This is the upright inside the column of a meat-slicing machine. It carries the lift of the knife arm. Heights are from the foot plate it is welded to.

Two 20 mm rails stand on its front, 45 mm either side of centre, from 89 to 1,497 mm. Each lies on a 1.5 mm bed of epoxy, cast against a ground jig after welding. Each has 12 M5 screws, the first at 133 mm and then every 120 mm, and M5 buffer screws at 79 and 1,507 mm. The belt's M8 tension screw is central at 39 mm. M8 × 1 switches sit at 253 mm (6 mm left) and 1,473 mm, with their cables leaving to the rear through 16 mm bushes. A junction box is held on the back by M3 screws at 423 and 483 mm.

The lift gearbox begins at 1,539 mm. The column is 151 mm wide inside. On the left, the knife arm's cables and the 3 mm plate that leads them back to their chain travel past, between 62.5 and 71 mm from centre. The cable chain itself runs behind the upright.

The knife stands 432 mm to the right. It pushes back with under 20 N in work and 600 N in a jam, up to 1,580 mm high. We build 150 a year.

A jam bends the spine by 600 × 1.58 = 948 N m and twists it by 600 × 0.432 = 259 N m. Twist calls for a closed section, so I take rectangular stainless tube, sawn and drilled.

The cables on the left leave room for 120 mm of width, with 2.5 mm to spare, which also backs both rails fully. At 120 × 60 × 3 mm the section modulus is 22,100 mm³, so bending gives 43 MPa. Stiffness matters more: the top moves 6 mm in a jam, but only about 0.2 mm under the 20 N of normal work.

A 3 mm wall is too thin for good M5 threads. The rail holes are therefore 5.5 mm clearance holes, and the threads go in strips that slide in behind the wall. The tension screw passes a 9 mm hole in the same way. Only the switches and the junction box's light M3 screws thread into the wall itself; behind each switch, a 16 mm hole lets its cable out.

The tube is 1,529 mm long and ends 10 mm below the gearbox.

The model, in build123d:

```python
"""Spine. About the middle of its section; the rails lie on its -y wall. Heights are from the floor, and the top of the foot plate lies at z = 47."""

from math import radians, sin, tan
from build123d import *

SIDES = (-1, 1)
RAIL_PITCH = 60
BLOCK_LENGTH = 78
SADDLE_TOP = 38
COLUMN_SEAT_Z = SADDLE_TOP - 1
BUFFER_R = 10
COLUMN_Z = COLUMN_SEAT_Z + 10
SPINE_W = 120
SPINE_D = 60
SPINE_WALL = 3
SPINE_TOP = 1576
LIFT_RANGE = (-1145, 20)  # the carriage's travel, down and up from where its blocks are given below
LIFT_RAIL_U = 45
LIFT_BLOCK_Z = (1320, 1485)
LIFT_RAIL_Z = (LIFT_BLOCK_Z[0] - BLOCK_LENGTH / 2 + LIFT_RANGE[0], LIFT_BLOCK_Z[1] + BLOCK_LENGTH / 2 + LIFT_RANGE[1])
LIFT_RAIL_HOLES = [44 + 2 * k * RAIL_PITCH for k in range(12)]  # it is screwed at every second hole, and the others are left off
LIFT_BUFFER_Z = (LIFT_RAIL_Z[0] - BUFFER_R, LIFT_RAIL_Z[1] + BUFFER_R)
LIFT_SCREW_Z = [LIFT_RAIL_Z[0] + z for z in LIFT_RAIL_HOLES] + list(LIFT_BUFFER_Z)
LIFT_SWITCHES = [(-6, 300), (0, 1520)]
JUNCTION_Z = (455, 545)
LIFT_SWITCH_D = 8
JUNCTION_SCREWS = [(0, JUNCTION_Z[0] + 15), (0, JUNCTION_Z[1] - 15)]
IDLER_Z = 86
CLEAR = {3: 3.4, 4: 4.5, 5: 5.5, 6: 6.6, 8: 9, 10: 11}


def level(z):
    return Plane.XY.offset(z)


def front(y):
    """The plane at y; sketches on it are (x, z), and it faces -y."""
    return Plane.XZ.offset(-y)


def outline(points):
    """A face through corners (x, y), or (x, y, radius) where they are round."""
    corners, edges, ends = [Vector(p[0], p[1]) for p in map(tuple, points)], [], []
    for k, corner in enumerate(corners):
        radius = points[k][2] if isinstance(points[k], tuple) and len(points[k]) > 2 else 0
        back, on = (corners[k - 1] - corner).normalized(), (corners[(k + 1) % len(corners)] - corner).normalized()
        half = radians(back.get_angle(on)) / 2
        ends.append((corner + back * radius / tan(half), corner + on * radius / tan(half)))
        if radius:
            edges.append(Edge.make_three_point_arc(ends[-1][0], corner + (back + on).normalized() * radius * (1 / sin(half) - 1), ends[-1][1]))
    edges += [Edge.make_line(a[1], b[0]) for a, b in zip(ends, ends[1:] + ends[:1]) if (a[1] - b[0]).length > 1e-6]
    return Face(Wire(edges))


def oblong(x, y, radius=0):
    return [(x[0], y[0], radius), (x[1], y[0], radius), (x[1], y[1], radius), (x[0], y[1], radius)]


def plate(plane, points, t, mode=Mode.ADD):
    """Extrudes an outline by t from the plane."""
    extrude(plane * outline(points), t, dir=plane.z_dir, mode=mode)


def window(plane, points, t):
    plate(plane, points, t, Mode.SUBTRACT)


def bosses(plane, spots, d, height, mode=Mode.ADD):
    add([Solid.make_cylinder(d / 2, height, Plane(plane.from_local_coords(tuple(s)[:2]), plane.x_dir, plane.z_dir)) for s in spots], mode=mode)


def holes(plane, spots, d, depth):
    bosses(plane, spots, d, depth, Mode.SUBTRACT)


def tube(w, h, wall, z):
    """Rectangular tube along z."""
    plate(level(z[0]), oblong((-w / 2, w / 2), (-h / 2, h / 2), wall), z[1] - z[0])
    window(level(z[0]), oblong((wall - w / 2, w / 2 - wall), (wall - h / 2, h / 2 - wall)), z[1] - z[0])


wall = front(SPINE_WALL - SPINE_D / 2)
with BuildPart() as part:
    tube(SPINE_W, SPINE_D, SPINE_WALL, (COLUMN_Z, SPINE_TOP))
    holes(wall, [(s * LIFT_RAIL_U, z) for s in SIDES for z in LIFT_SCREW_Z], CLEAR[5], SPINE_WALL)
    holes(wall, [(0, IDLER_Z)], CLEAR[8], SPINE_WALL)
    holes(wall, LIFT_SWITCHES, LIFT_SWITCH_D, SPINE_WALL)
    holes(front(SPINE_D / 2), LIFT_SWITCHES, 16, SPINE_WALL)
    holes(front(SPINE_D / 2), JUNCTION_SCREWS, 3, SPINE_WALL)

result = part.part
```
